This is the rear end of a pull rod that swings a pallet truck's roller lever.

- The lever is a pair of arms, inner faces 94 mm apart, with a 20 mm pin fixed across them. The head turns on that pin by about 50 degrees at every lift, without grease.
- The rod is a steel tube, 28 mm outside with a 6 mm wall. It meets the pin's axis squarely, midway between the arms, and its end can be cut to suit.
- Pull: 18 kN.
- The lever's own 20 mm shaft runs parallel to the pin, 30 mm away between centres.
- With the forks down, the pin's axis is 37 mm above the floor. Keep 20 mm free beneath the head.

Make 600 a year.

The floor leaves a radius of 17 mm and the lever's shaft one of 20 mm. A plain round sleeve 32 mm across fits both: 21 mm above the floor and 4 mm from the shaft.

It is 92 mm long, so it fills the space between the arms with 1 mm free at each side and keeps the rod central. The bore is 23 mm, for thin lined bushes on the 20 mm pin. Two bushes of 25 mm at the ends put the load close to the arms, at 18,000/(2 x 25 x 20) = 18 MPa.

The rod pulls at the middle, so the sleeve bends. Taken as a point load, 9 kN x 33.5 mm on 2,360 mm³ gives 128 MPa, which S355 carries. The sleeve is turned from bar and welded to the rod's coped end. The bore is reamed after welding, because the heat would pull a finished bore out of round.

The model, in CadQuery:

```python
"""Rod head."""

import cadquery as cq

FRAME_T = 15
FORK_W = 180
FORK_T = 6
FORK_BEND = 6
FORK_FLAT = FORK_W / 2 - FORK_T - FORK_BEND
STIFFENER_Y = FORK_FLAT - FRAME_T
SEAM_ROOM = 4
BUSH_D = 23
LEAD = 0.5
EYE_R = 16
LEVER_T = 12
LEVER_Y = STIFFENER_Y - SEAM_ROOM - LEVER_T

HEAD_L = 2 * LEVER_Y - 2

head = (
    cq.Workplane("XY")
    .circle(EYE_R)
    .extrude(HEAD_L)
    .edges("%CIRCLE")
    .chamfer(LEAD)
    .faces(">Z")
    .workplane()
    .hole(BUSH_D)
)

result = head
```
